- Closes the bottom of a small walking robot's body and carries its two hip servos and battery. 500 a year, for dry rooms.
- Datum: centre of the floor, x to the side, y to the rear.
- Four 2.7 mm walls have their inner faces 30 mm from the centre. Each has five notches, 5.4 mm wide at 10.8 mm pitch, centred.
- Servo shafts point down at x ±23.5, y 0. Each gear cover, 11.6 mm across with a 5.5 mm wide round bump centred 6 mm ahead, dips into the floor. Screw tips reach its top face at y 9 and −19.
- Mount tabs, 6.9 × 2.7 mm, come down at x ±23.5, y 14 and −24.
- A 10 × 1 mm strap ties down a 31 mm wide battery holder at y −11.3.
- Two leads with 7.6 × 2.5 mm plugs rise through the middle.
- Loads: 105 g of battery; 0.18 N·m from a blocked hip.

Everything here is an opening or an edge joint in one flat plate, so it is laser-cut from 2.7 mm MDF, like the walls it meets.

The plate is 60 × 60 mm. Five fingers on each edge, 5.3 mm wide and one sheet deep, fill the walls' notches with 0.1 mm for glue.

Each keyhole has 0.1 mm a side round the gear cover, so it also places the servo. It comes close to the side wall: beside the middle finger only 1.1 mm of wood is left. The finger backs that place, and the glued wall closes it.

Holes of 2.2 mm clear the screw tips. Slots of 7 × 2.7 mm take the mount tabs, which help to bring the blocked hip's torque into the plate. The strap passes through two slots 10.6 mm long, just outside the holder's sides. The middle opening, 11 × 10 mm with 2 mm corners, passes the plugs one after the other.

The model, in build123d:

```python
"""Body floor."""

from build123d import *

T = 2.7  # thin MDF, a stock size in Korea; set to each batch of sheet, as the laser's kerf is
BOX_FINGER = 2 * T
GLUE_PLAY = 0.1  # comes off the width of each finger
RUN_PLAY = 0.3  # between pieces that move past each other
M2_HOLE_D = 2.2
SERVO_L = 23
SERVO_NOSE = 6.5  # shaft to the near end of the case
EAR_PITCH = 28
COVER_D = 11.6
BUMP_D, BUMP_AT = 5.5, 6
SERVO_TAIL = SERVO_L - SERVO_NOSE
SERVO_MID = SERVO_L / 2 - SERVO_NOSE
EAR_HOLES = (SERVO_MID - EAR_PITCH / 2, SERVO_MID + EAR_PITCH / 2)
SEAT_PLAY = 0.1  # a side, round a bought part in its cut-out
ROOM = 60
INNER = ROOM / 2
LONG_FINGERS = 5
HIP_X = 23.5
FLOOR_SLOT_W, FLOOR_SLOT_L, FLOOR_SLOT_R = 11, 10, 2  # for both ankle leads
KEY_AT = 19
KEY_W = 7
KEY_ROWS = (KEY_AT, -KEY_AT)
HOLDER_W = 31
STRAP_W = 10
STRAP_Y = -SERVO_TAIL - SEAT_PLAY + RUN_PLAY + STRAP_W / 2
ALONG_X, ALONG_Y = 0, 90


def fingers(middles, way, count, width, depth=T):
    """Rows of fingers, one sheet deep."""
    with Locations(*middles), Locations(Rot(Z=way)), GridLocations(2 * width, 0, count, 1):
        Rectangle(width - GLUE_PLAY, depth)


def notches(middles, way, count, width):
    """Rows of slots, one sheet wide, for the mount tabs and the strap."""
    with Locations(*middles), Locations(Rot(Z=way)), GridLocations(2 * width, 0, count, 1):
        Rectangle(width, T, mode=Mode.SUBTRACT)


def holes(places, diameter):
    with Locations(*places):
        Circle(diameter / 2, mode=Mode.SUBTRACT)


def both_sides(half_width, y):
    """The middles of the two joint strips just outside half_width."""
    return [(side * (half_width + T / 2), y) for side in (1, -1)]


def keyhole(middle, way):
    """Takes a servo's gear cover."""
    with Locations(middle), Locations(Rot(Z=way)):
        Circle(COVER_D / 2 + SEAT_PLAY, mode=Mode.SUBTRACT)
        with Locations((BUMP_AT / 2, 0)):
            SlotCenterToCenter(BUMP_AT, BUMP_D + 2 * SEAT_PLAY, mode=Mode.SUBTRACT)


def box_plate():
    """The square plate, with fingers on its four edges."""
    Rectangle(ROOM, ROOM)
    fingers(both_sides(INNER, 0), ALONG_Y, LONG_FINGERS, BOX_FINGER)
    fingers([(y, x) for x, y in both_sides(INNER, 0)], ALONG_X, LONG_FINGERS, BOX_FINGER)


with BuildPart() as floor:
    with BuildSketch():
        box_plate()
        for side in (1, -1):
            keyhole((side * HIP_X, 0), -ALONG_Y)
            holes([(side * HIP_X, -at) for at in EAR_HOLES], M2_HOLE_D)  # clear the ear screws' tips
            notches([(side * HIP_X, at - SERVO_MID) for at in KEY_ROWS], ALONG_X, 1, KEY_W)
        notches(both_sides(HOLDER_W / 2, STRAP_Y), ALONG_Y, 1, STRAP_W + 2 * RUN_PLAY)
        RectangleRounded(FLOOR_SLOT_W, FLOOR_SLOT_L, FLOOR_SLOT_R, mode=Mode.SUBTRACT)
    extrude(amount=T)

result = floor.part
```
